After every touch, a robot vacuum's floating bumper has to come forward again. It moves back 3.5 mm. Push it with 1 to 2 N at rest, and no more than 4 N at full travel, evenly left and right.

Datum: body centre, y ahead, z from the floor. Two bosses for 2.2 mm screws end at z 42.5, at x ±6, y 127. They stand in a pocket whose walls rise to z 44; it is at least 25 mm wide inside and open ahead to y 143. Above z 44 you have room up to z 53, between the body, a cylinder of radius 138.8 about the datum, and the bumper's inner face, one of radius 150.1. That face slides on your part.

It works several times a minute whenever the robot runs, in dust, and isn't greased. 200,000 a year.

One strip of stainless spring steel 301, 0.3 mm thick, is blanked and bent: a foot with two screw holes, turned up into a band 8 mm high with an arm to each side.

The foot is 20 mm wide and fits the pocket; the band starts at z 44.5, over its walls. Behind the bumper, the arms lean forward by 3.7° and touch it 46 mm either side of the middle, so they push evenly and resist twisting. Their last 4 mm turn back by 35°, so a smooth bend slides on the plastic and not an edge.

The arms are formed 6° further forward than they sit, and the model shows them as formed, leaning 9.7°. That preload is about 3.4 mm, and 3EI/L³ is at most 0.22 N/mm an arm, which is free for 36 mm from the foot's edge to the contact: up to 1.5 N in all at rest and 3.1 N at the stop. Bending is then highest at the foot's edge: 6 x 1.55 x 36 / (8 x 0.3²) = 465 MPa, which hard-rolled 301 stands. But the foot holds only the band's lower edge, so the arms' roots give too. Counted as 4 mm more of free arm, half the band's height, that leaves 1.5 x (36 / 40)³ = 1.1 N at rest. This is a thin margin, as a strip only 0.01 mm thinner takes a tenth off the force: the push is to be measured on the first springs, and the forming angle raised if it falls short. Formed only 4.5° forward, the arms would have 2.6 mm of preload and push with 1.2 N at most, and with such roots under 0.9 N, short of the 1 N needed. Its life in bumps is to be tested.

The model, in CadQuery:

```python
"""Bumper leaf spring."""

from math import cos, hypot, radians, sin, tan
import cadquery as cq

SPLIT = 44
SMALL = (2.2, 6.5, 4.2, 1.8)                          # screws: thread, length, head diameter, head height
CLEAR = {SMALL: 2.6}
LEAF_T, LEAF_Y, LEAF_Z, LEAF_FOOT_Z, LEAF_SCREW = 0.3, 140.5, (44.5, 52.5), 42.5, (6, 127)
LEAF_R, LEAF_ROOT, LEAF_LEAN, LEAF_ARM, LEAF_TURN, LEAF_TIP = 1.5, 13, 3.7, 33, 35, 4
LEAF_PRELOAD = 6                                      # degrees by which the arms are formed further forward than they sit; 0 draws them as they sit
SIDES = (1, -1)


def polar(r, angle, about=(0, 0)):
    return about[0] + r * cos(radians(angle)), about[1] + r * sin(radians(angle))


def both(points):
    """The points on the right side, and their mirror images."""
    return [(side * x, y) for side in SIDES for x, y in points]


def upright_at(points):
    """Picks the edges that stand at the points in plan."""
    return lambda edge: any(hypot(edge.Center().x - x, edge.Center().y - y) < 0.01 for x, y in points)


def leaf_path(t):
    """The right half of the leaf spring in plan, as formed, t ahead of its rear face: root, knee and tip."""
    lean = LEAF_LEAN + LEAF_PRELOAD
    root = (LEAF_ROOT - t * tan(radians(lean / 2)), LEAF_Y + t)
    knee = polar(LEAF_ARM + t * (tan(radians(LEAF_TURN / 2)) - tan(radians(lean / 2))), lean, root)
    return [root, knee, polar(LEAF_TIP + t * tan(radians(LEAF_TURN / 2)), lean - LEAF_TURN, knee)]


LEAF_NECK, LEAF_FOOT_Y = 10, LEAF_SCREW[1] - 4

# Two arms that press the bumper forward, on a foot that is screwed down
rear, front = leaf_path(0), leaf_path(LEAF_T)
right = rear + front[::-1]
left = [(-x, y) for x, y in reversed(right)]
arms = (
    cq.Workplane("XY", origin=(0, 0, LEAF_Z[0]))
    .polyline(right + left).close()
    .extrude(LEAF_Z[1] - LEAF_Z[0])
)
arms = arms.edges("|Z").filter(upright_at(both([front[0], rear[1]]))).fillet(LEAF_R)
arms = arms.edges("|Z").filter(upright_at(both([rear[0], front[1]]))).fillet(LEAF_R + LEAF_T)

bend_y, bend_z = LEAF_Y - LEAF_R, LEAF_FOOT_Z + LEAF_T + LEAF_R
foot = (
    cq.Workplane("YZ")
    .moveTo(LEAF_FOOT_Y, LEAF_FOOT_Z)
    .lineTo(bend_y, LEAF_FOOT_Z)
    .tangentArcPoint((LEAF_Y + LEAF_T, bend_z), relative=False)
    .lineTo(LEAF_Y + LEAF_T, LEAF_Z[0] + 1)
    .lineTo(LEAF_Y, LEAF_Z[0] + 1)
    .lineTo(LEAF_Y, bend_z)
    .tangentArcPoint((bend_y, LEAF_FOOT_Z + LEAF_T), relative=False)
    .lineTo(LEAF_FOOT_Y, LEAF_FOOT_Z + LEAF_T)
    .close()
    .extrude(LEAF_NECK, both=True)
)

screw_holes = (
    cq.Workplane("XY", origin=(0, 0, LEAF_FOOT_Z - 1))
    .pushPoints(both([LEAF_SCREW]))
    .circle(CLEAR[SMALL] / 2)
    .extrude(SPLIT - LEAF_FOOT_Z + 1)
)

result = arms.union(foot).cut(screw_holes)
```
